Turning a dial by hand must raise and lower a mower's cutter: 10 mm for each 72 degrees, 40 in all; anticlockwise lowers it. This part joins dial and cutter. Datum: its vertical axis, heights above the lawn, angles anticlockwise from the mower's left, cutter at its highest.

- Cutter: about 8 N of weight and 9 N of seal drag. Two radial Ø5 pins at 270 degrees, from radius 20.5 outward, at z = 180.7 and 171.7. Below, a motor reaches z = 130.
- Fixed roof, z = 189 to 192, with a Ø11.7 hole; five Ø4.6 holes at radius 12.5, 72 degrees apart from 126. Stops between radius 20.5 and 31 hang to z = 184.5 and meet a lug at 306 degrees.
- Detent: Ø6 ball on a Ø5.8 spring, 18.8 long, seated at z = 166 and pressing with about 14.6 N.
- A Ø2 pin crosses the shaft at z = 193.4.
- Dial: flats 4.2 and 3.7 from the axis over the top 16, shaft end z = 223, 3.9 mm screw.
- 30,000 a year.

The seal's drag can exceed the cutter's weight, so the cam has to push down as well as pull up. A helical flange 3.2 thick runs between the two pins with 0.4 of play. Its lead is 10 × 360 / 72 = 50 mm.

At that lead 8 N turn the cam back with 8 × 50 / 2π = 64 N mm. The ball, pressed with about 14.6 N into a 4.6 hole, holds 14.6 × 1.19 × 12.5 = 217.

Acetal slides on steel pins without grease. Below the flange the drum is cut away, so the helix can be moulded between two halves that open along the axis, without slides. The Ø38 drum is hollow, with a wall of about 2.5, and ends 2 above the motor. The flange's outer radius is 27.

A lug on the drum meets the stops at both ends. The two unlike flats let the dial go on one way only. The pin's cross hole is drilled afterwards; with its pin in, the cam stays in the roof while the dial is off.

The model, in build123d:

```python
"""Height cam."""

import functools
import math
from build123d import *

def oblong(x0, x1, y0, y1, r=0):
    return [(x0, y0, r), (x1, y0, r), (x1, y1, r), (x0, y1, r)]


CUT_HIGH = 60
CUT_LOW = 20
CUT_STEP = 10
DIAL_STEP = 72  # degrees from one cutting height to the next
LIFT = CUT_HIGH - CUT_LOW
DIAL_RANGE = DIAL_STEP * LIFT / CUT_STEP
WALL = 2.5
DRAFT = 1
BIG, SMALL, TINY = 3.9, 2.9, 2.2  # thread-forming screws
PILOT = {BIG: 3.1, SMALL: 2.3, TINY: 1.75}
SLOT_DRAFT = 4  # on the edges of a slot in a wall, where the mould's halves shut on each other
COVE = WALL / 2
TIGHT_COVE = 0.6
CAM_R, CAM_DRUM_R, CAM_BOTTOM, CAM_TOP, CAM_SHAFT_D, CAM_SHAFT_TOP = 27, 19, 132, 188.5, 11.4, 223
CAM_FLATS, CAM_FLAT_L, KEEPER_D, KEEPER_L, KEEPER_Z = (4.2, 3.7), 16, 2, 18, 193.4
RAMP_TOP = 178
PIN_AT = 270
CAM_LEAD = 360 * CUT_STEP / DIAL_STEP
RAMP_T = 3.2
LUG_AT = PIN_AT + DIAL_STEP / 2
DETENT_R = 12.5
DETENT_AT = 126
DETENT_BALL = 6
DETENT_SEAT = 166


def tan(degrees):
    return math.tan(math.radians(degrees))


def polar(r, degrees, x=0, y=0):
    return x + r * math.cos(math.radians(degrees)), y + r * math.sin(math.radians(degrees))


def steps(a, b, count):
    return [a + (b - a) * k / count for k in range(count + 1)]


def border(corners, grow=0.0):
    """Lines and arcs through corners (x, y, radius), anticlockwise, moved out all round by grow."""
    points, edges, ends = [Vector(c[0], c[1]) for c in corners], [], []
    for k, corner in enumerate(corners):
        a, b = (points[k] - points[k - 1]).normalized(), (points[(k + 1) % len(points)] - points[k]).normalized()
        turn = math.atan2(a.cross(b).Z, a.dot(b))
        at = points[k] + Vector(a.Y + b.Y, -a.X - b.X) * (grow / (1 + a.dot(b)))
        r = max(corner[2] + math.copysign(1, turn) * grow, 0.3) if len(corner) > 2 and corner[2] else 0
        back = r * math.tan(abs(turn) / 2)
        ends.append((at - a * back, at + b * back, a))
    for k, (start, end, way) in enumerate(ends):
        edges.append(Edge.make_line(ends[k - 1][1], start))
        if (end - start).length > 1e-6:
            edges.append(Edge.make_tangent_arc(start, way, end))
    return edges


def outline(corners, grow=0.0, plane=Plane.XY):
    return plane * Face(Wire(border(corners, grow)))


def block(corners, z0, z1, draft=DRAFT, grow=0.0):
    """The outline at z0, drawn to z1 and narrowing by the draft on the way."""
    face = outline(corners, grow)
    face = face if face.normal_at().Z > 0 else -face
    solid = Solid.extrude_taper(face, (0, 0, abs(z1 - z0)), draft) if draft else Solid.extrude(face, (0, 0, abs(z1 - z0)))
    return Pos(0, 0, z0) * (solid if z1 > z0 else solid.mirror(Plane.XY))


def peg(x, y, z0, z1, d, draft=0):
    """A round of diameter d at z0 that widens by the draft toward z1."""
    plane, height = Plane((x, y, z0), z_dir=(0, 0, z1 - z0)), abs(z1 - z0)
    return Solid.make_cone(d / 2, d / 2 + height * tan(draft), height, plane) if draft else Solid.make_cylinder(d / 2, height, plane)


def funnel(corners, z0, z1, draft, grow=0.0):
    """The outline at z0, drawn to z1 and widening by the draft on the way."""
    return block(corners, z1, z0, draft, grow + abs(z1 - z0) * tan(draft))


def edges_at(shape, z):
    """The edges that lie flat at this height."""
    return [edge for edge in shape.edges() if all(abs((edge @ s).Z - z) < 0.001 for s in (0, 0.5, 1))]


def rounded(solid, z, radius):
    """The solid with its edges at this height rounded."""
    return solid.fillet(radius, edges_at(solid, z))


def coved(base, boss, radius):
    """The two as one, rounded where they meet."""
    joined = (base + boss).solid()
    return joined.fillet(radius, new_edges(base, boss, combined=joined))


def cut(*shapes):
    add(list(shapes), mode=Mode.SUBTRACT)


def turned(profile):
    """A solid of revolution about z through corners (r, z, radius)."""
    return Solid.revolve(outline(profile, plane=Plane.XZ), 360, Axis.Z)


def cam_flats(play=0.0, length=CAM_FLAT_L):
    """What is cut from the top of the cam's shaft: two unlike flats, so that the dial goes on one way only."""
    return [Rot(0, 0, 180 * k) * block(oblong(flat + play, 9, -9, 9), CAM_SHAFT_TOP, CAM_SHAFT_TOP - length, 0.55) for k, flat in enumerate(CAM_FLATS)]


@functools.cache
def make_plain_cam():
    """As moulded, without the hole for its keeper pin."""
    def ramp(under, before, past, draft):
        """All that lies under the ramp's top, or so far below it; it runs on by so many degrees before and past the dial's turn."""
        sections = []
        for s in steps(0, 1, 26):
            at = PIN_AT - DIAL_RANGE - before + s * (before + DIAL_RANGE + past)
            top, low = RAMP_TOP + (at - PIN_AT) * CAM_LEAD / 360 - under, CAM_BOTTOM - 3 - under
            skew, inside, outside = (2 * s - 1) * (top - low) * tan(draft), 13 - under, 32 + under
            sections.append(Rot(0, 0, at) * Wire.make_polygon([(inside, skew, low), (outside, skew, low), (outside, 0, top), (inside, 0, top)]))
        return Solid.make_loft(sections)
    detent = polar(DETENT_R, DETENT_AT)
    run_out = Rot(0, 0, PIN_AT) * funnel([(CAM_R + 3, 0), (CAM_R + 3, 16), (10, 16), (10, 12)], CAM_BOTTOM, CAM_TOP, DRAFT, -1)  # slants the ramp's upper end
    with BuildPart() as cam:
        add(coved(peg(0, 0, CAM_TOP, CAM_BOTTOM, 2 * CAM_DRUM_R, 0.8), peg(0, 0, CAM_SHAFT_TOP, CAM_TOP - 1, CAM_SHAFT_D - 0.65, 0.55), TIGHT_COVE))
        add((ramp(0, 15, 20, DRAFT) & peg(0, 0, CAM_TOP, CAM_BOTTOM, 2 * CAM_R, 0.6)) - run_out)
        fillet(cam.edges(Select.NEW).filter_by(lambda edge: edge.bounding_box().size.Z > 1), TIGHT_COVE)
        add(Rot(0, 0, LUG_AT) * block(oblong(CAM_DRUM_R - 1, CAM_R, -2, 2), CAM_BOTTOM, CAM_TOP, 0.55))  # meets the roof's end stops
        fillet(cam.edges(Select.NEW).filter_by(lambda edge: edge.bounding_box().size.Z > 1), COVE)
        cut(rounded(peg(0, 0, CAM_TOP - WALL, CAM_BOTTOM - 1, 2 * (CAM_DRUM_R - WALL), DRAFT), CAM_TOP - WALL, COVE))
        cut(ramp(RAMP_T, 22, 21, SLOT_DRAFT))  # leaves the ramp as a flange on the drum's helical edge
        add(peg(*detent, DETENT_SEAT - 2, CAM_TOP - 1, DETENT_BALL + 4.2, 0.6))
        cut(peg(*detent, DETENT_SEAT, CAM_TOP, DETENT_BALL + 0.15, 0.6), peg(0, 0, CAM_SHAFT_TOP - 13, CAM_TOP - WALL, 5, 0.6), peg(0, 0, CAM_SHAFT_TOP - 11, CAM_SHAFT_TOP, PILOT[BIG] - 0.1, 0.6), *cam_flats())
        cut(turned([(CAM_SHAFT_D / 2 - 1, CAM_SHAFT_TOP), (CAM_SHAFT_D / 2 + 1, CAM_SHAFT_TOP - 2), (CAM_SHAFT_D / 2 + 1, CAM_SHAFT_TOP)]))  # lead-in
    return cam.part


def keeper_place():
    """The pin that keeps the cam in the roof while the dial is off lies along z of this place."""
    return Pos(0, KEEPER_L / 2, KEEPER_Z) * Rot(90, 0, 0)


with BuildPart() as cam:
    add(make_plain_cam())
    cut(keeper_place() * peg(0, 0, 0, KEEPER_L, KEEPER_D))

result = cam.part
```
